Twelve of these go in each servo motor, 240,000 a year. Each insulates one stator tooth, in a 200 V winding, and carries its coil: 90 turns of wire, 0.34 mm over the enamel.

Datum: x is the radius along the tooth from the motor's axis, z = 0 the middle of the iron, rearward positive. The tooth is 4.5 mm wide, 32 mm long and free from x = 17.75 to 24.6. Teeth stand every 30°, all with the same bobbin, which slides on from outside.

Then the yoke slides on along the axis, from the front. Its flats lie at x = 24.1, with a notch 4.6 mm wide and 0.52 deep for the tooth's end. The wire ends on two pins with 1.06 mm feet, at x = 25.2, y = ±3, pointing rearward through a ring-shaped board. The board rests on the bobbins at z = 20.8.

The frame's bore is 55 mm, the front limit z = -21. The winding may reach 130 °C.

Thin walls leave room for copper, so the bobbin is moulded in PBT-GF30 with 0.8 mm walls, which insulate the tooth and stand the heat. It has 0.05 mm of play at each side of the tooth.

Between the flanges are 4.6 mm, enough for a layer of 13 wires (13 x 0.34 = 4.42). The inner flange is 9.4 mm wide, as neighbours almost meet there; the outer one is 11.6 mm, since the slot widens.

The yoke comes from the front, so the two pin bosses, which stand beyond its flats, lie behind the iron: they begin at z = 16.4, just past the stack. Slots in the flange above them let the wire's ends reach the pins.

At the front, a rib grows from 2 to 4.5 mm wide and leads the yoke's notch onto the tooth. The flanges' rear ends stop at z = 20.8 and carry the board.

CAD program (CadQuery, mm):

```python
"""Stator bobbin."""

import cadquery as cq

SHEET_T, SHEETS = 0.5, 64  # the packs are stacked to height, within half a sheet
STACK_Z, STACK_L = 20, SHEET_T * SHEETS
STACK_MIDDLE = STACK_Z + STACK_L / 2
TOOTH_W = 4.5
TOOTH_ROOT = 17.75
YOKE_FLAT = 24.1
BOBBIN_WALL, BOBBIN_PLAY, BOBBIN_END_PLAY, YOKE_PLAY = 0.8, 0.05, 0.3, 0.1
BOBBIN_IN, BOBBIN_OUT = TOOTH_ROOT + BOBBIN_PLAY, YOKE_FLAT - YOKE_PLAY
BOBBIN_IN_W, BOBBIN_OUT_W, BOBBIN_Z = 9.4, 11.6, 15.6
GUIDE_RIB_H, GUIDE_RIB_TIP = 0.5, 2
COIL_IN_T = 1.67
PIN_X, PIN_Y, PIN_BOSS_W, PIN_BOSS_Z = 25.2, 3, 2.6, 55.2  # terminal pins for start and finish of the wire
PIN_L = 3.4
PIN_FOOT_L = 2
PIN_HOLE = 1
STAR_BOARD_Z = 56.8
SIDEWAYS = "YZ"  # its normal is the radius on which the tooth lies


def round_tooth(x, build, amount):
    """The block that lies that far round a tooth, from that radius on; z = 0 is the stack's middle."""
    width, length = TOOTH_W + 2 * (BOBBIN_PLAY + build), STACK_L + 2 * (BOBBIN_END_PLAY + build)
    block = cq.Workplane(SIDEWAYS, origin=(x, 0, 0)).rect(width, length).extrude(amount)
    return block.edges("|X").fillet(build) if build else block


PIN_PLACES = [(PIN_X, y) for y in (-PIN_Y, PIN_Y)]

front, rear, end = BOBBIN_Z - STACK_MIDDLE, STAR_BOARD_Z - STACK_MIDDLE, STACK_L / 2 + BOBBIN_END_PLAY
bobbin = round_tooth(BOBBIN_IN, BOBBIN_WALL, BOBBIN_OUT - BOBBIN_IN)

# The flanges' rear ends carry the connection board
for x, width, reach in ((BOBBIN_IN, BOBBIN_IN_W, BOBBIN_WALL), (BOBBIN_OUT, BOBBIN_OUT_W, -BOBBIN_WALL)):
    flange = (
        cq.Workplane(SIDEWAYS, origin=(x, 0, (front + rear) / 2))
        .rect(width, rear - front)
        .extrude(reach)
        .edges("|X")
        .fillet(COIL_IN_T)
    )
    bobbin = bobbin.union(flange)

# A tapered rib leads the yoke's notch onto the tooth
tip_h = GUIDE_RIB_H / 4
rib = (
    cq.Workplane("XY", origin=(BOBBIN_OUT + tip_h / 2, 0, front))
    .rect(tip_h, GUIDE_RIB_TIP)
    .workplane(offset=-end - front)
    .center((GUIDE_RIB_H - tip_h) / 2, 0)
    .rect(GUIDE_RIB_H, TOOTH_W)
    .loft(ruled=True)
)
bobbin = bobbin.union(rib)

# Bosses for the terminal pins, and over them slots for the wire's ends
root, tip = BOBBIN_OUT - BOBBIN_WALL, PIN_X + PIN_BOSS_W / 2
boss_top = cq.Workplane("XY", origin=(0, 0, PIN_BOSS_Z - STACK_MIDDLE))
boss_places = boss_top.pushPoints([((root + tip) / 2, y) for _, y in PIN_PLACES])
bosses = boss_places.rect(tip - root, PIN_BOSS_W).extrude(-(PIN_FOOT_L + BOBBIN_WALL), combine=False)
slots = boss_places.rect(tip - root, PIN_BOSS_W).extrude(PIN_L, combine=False)
pin_holes = boss_top.pushPoints(PIN_PLACES).circle(PIN_HOLE / 2).extrude(-PIN_FOOT_L, combine=False)
bobbin = bobbin.union(bosses).cut(slots).cut(pin_holes)
bobbin = bobbin.cut(round_tooth(BOBBIN_IN, 0, BOBBIN_OUT - BOBBIN_IN))

result = bobbin
```
